This is the middle section of a steering servo's case, between a gear deck at z 21.1 and a bottom cover at z 2.2, both 40 x 20.5 mm with 1.5 mm corners; the origin is the middle of the servo's underside. A motor 17 mm across hangs from the deck at x -9.75, reaches down to z 1.1 and sheds about 1.4 W. The deck's spigot, 17.9 mm wide and 1 mm deep, reaches x 18.8, and a 10 mm square sensor hangs at x 10 down to z 16, with ears reaching y ±8.35. A control board 18.3 mm wide and 1 mm thick is pushed up from below until its top stops at z 4. M2 screws on 35 x 15.6 mm come from both ends, reaching z 15.6 and z 6.05, each pulling up to about 600 N. A rubber grommet for the lead needs a notch 5.8 mm wide up to z 6.4 in the +x wall, 1.15 mm thick there, with room behind for its flange. Expect dust and splashes; 1,500 a year.

The case has to cool the motor, locate deck and board, and hold eight screws. I mill it from 6061-T6 in two set-ups and anodise it; 1,500 a year doesn't carry a casting die.

The motor pocket is 17.2 mm, so only 0.1 mm of air a side separates motor and metal, with 1.65 mm of wall outside. The bay beside it is 18 mm wide at the top for the spigot. It narrows to 17.2 mm below z 5.5, and an 18.6 mm rebate from below leaves ledges 0.7 mm wide at z 4 for the board.

The bay's far corners are cut back at 45° round the screws. That leaves about 0.9 mm beside each thread there, below the chamfered mouth. Threads are 6.6 mm deep from above and 5 mm from below, so neither screw bottoms. The top screws hold over 5.5 mm. Behind the notch, a recess 8.8 mm wide gives the grommet's flange a flat wall to bear on.

The model, in CadQuery:

```python
"""Middle case."""

import math
import cadquery as cq

BODY_L, BODY_W, CORNER_R = 40, 20.5, 1.5
EDGE = 0.15
LEAD_IN = 0.3
BOTTOM_H = 1.8
CASE_H = 18.9
JOINT_GAP = 0.4
CASE_Z0 = BOTTOM_H + JOINT_GAP
CASE_Z1 = CASE_Z0 + CASE_H
SCREW_X, SCREW_Y = 35, 15.6
SCREW_D = 2
SCREW_PITCH = 0.4
TOP_THREAD, BOTTOM_THREAD, DRILL_PAST = 6.6, 5, 1.2  # depths in the middle case
CORNERS = [(i * SCREW_X / 2, j * SCREW_Y / 2) for i in (-1, 1) for j in (-1, 1)]

MESHES = [(0.3, 10, 50, 0.03), (0.3, 12, 48, 0.03), (0.4, 10, 35, 0.024), (0.5, 10, 33, 0.02)]  # module, teeth, teeth, backlash
CENTRES = [m * (small + large) / 2 for m, small, large, _ in MESHES]
OUTPUT_X = 10
CENTRE_X = OUTPUT_X - CENTRES[3]
MOTOR_X = CENTRE_X - CENTRES[0]
MOTOR_POCKET_D = 17.2
BAY_X0 = -2.5
BAY_X1 = 18.85
BAY_W = 17.2
BAY_CORNER = 22.6
BAY_R = 3.2
UPPER_BAY_X0, UPPER_BAY_W, UPPER_BAY_Z = -8, 18, 5.5  # above the board's ledge
REBATE_W = 18.6
BOARD_Z = 3
BOARD_T = 1
LEDGE_Z = BOARD_Z + BOARD_T
NOTCH_W, NOTCH_Z, NOTCH_LEAD_IN, FLANGE_T, FLANGE_RIM, FLANGE_ROOM = 5.8, 6.4, 0.3, 0.8, 0.7, 0.4  # grommet seat
FLANGE_SEAT_Z = NOTCH_Z + FLANGE_RIM + FLANGE_ROOM


def level(z):
    return cq.Workplane("XY", origin=(0, 0, z))


def bay(z, height, width=BAY_W, start=BAY_X0):
    """The electronics bay, its corners cut back round the case screws."""
    half = [(start, width / 2), (BAY_CORNER - width / 2, width / 2), (BAY_X1, BAY_CORNER - BAY_X1)]
    outline = [(x, -y) for x, y in half] + half[::-1]
    return level(z).polyline(outline).close().extrude(height).edges("|Z").fillet(BAY_R)


def cavity():
    pocket = level(CASE_Z0).center(MOTOR_X, 0).circle(MOTOR_POCKET_D / 2).extrude(CASE_H)
    passage = level(CASE_Z0).center(BAY_X0, 0).rect(BAY_R, BAY_W - 2 * BAY_R).extrude(CASE_H)
    return bay(CASE_Z0, CASE_H).union(pocket).union(passage)


def grommet_seat():
    """The room behind the end wall's notch for the grommet's inner flange."""
    length = BAY_R + FLANGE_T
    return (
        level(CASE_Z0)
        .center(BAY_X1 - length / 2, 0)
        .rect(length, NOTCH_W + 2 * (FLANGE_RIM + FLANGE_T))
        .extrude(FLANGE_SEAT_Z - CASE_Z0)
        .edges("|Z")
        .fillet(FLANGE_T)
    )


def tapped(d, pitch, thread, drilled):
    """A blind tapped hole, from z = 0 downward, with the drill's point."""
    core = (d - pitch) / 2
    section = [(0, 0), (0, -drilled - core * math.tan(math.radians(20))), (core, -drilled), (core, -thread), (d / 2, -thread), (d / 2, 0)]
    return cq.Workplane("XZ").polyline(section).close().revolve(360, (0, 0), (0, 1))


case = (
    level(CASE_Z0)
    .rect(BODY_L, BODY_W)
    .extrude(CASE_H)
    .edges("|Z")
    .fillet(CORNER_R)
    .faces("|Z")
    .edges()
    .chamfer(EDGE)
)

# motor pocket, electronics bay, board rebate, grommet seat and screw threads
case = case.cut(cavity()).cut(bay(UPPER_BAY_Z, CASE_H, UPPER_BAY_W, UPPER_BAY_X0))
mouth = case.faces(">Z").val().innerWires()[0]
case = case.newObject(mouth.Edges()).chamfer(LEAD_IN)
case = case.cut(bay(CASE_Z0, LEDGE_Z - CASE_Z0, REBATE_W))
case = case.cut(grommet_seat())

notch = level(CASE_Z0).center(BODY_L / 2, 0).rect(2 * BAY_R, NOTCH_W).extrude(NOTCH_Z - CASE_Z0)
notch_lead_in = (
    cq.Workplane("YZ", origin=(BAY_X1, 0, CASE_Z0))
    .rarray(NOTCH_W, 1, 2, 1)
    .polygon(4, 2 * NOTCH_LEAD_IN)
    .extrude(BAY_R)
)
case = case.cut(notch).cut(notch_lead_in)

top_hole = tapped(SCREW_D, SCREW_PITCH, TOP_THREAD, TOP_THREAD + DRILL_PAST)
bottom_hole = tapped(SCREW_D, SCREW_PITCH, BOTTOM_THREAD, BOTTOM_THREAD + DRILL_PAST).rotate((0, 0, 0), (1, 0, 0), 180)
for x, y in CORNERS:
    case = case.cut(top_hole.translate((x, y, CASE_Z1))).cut(bottom_hole.translate((x, y, CASE_Z0)))

result = case
```
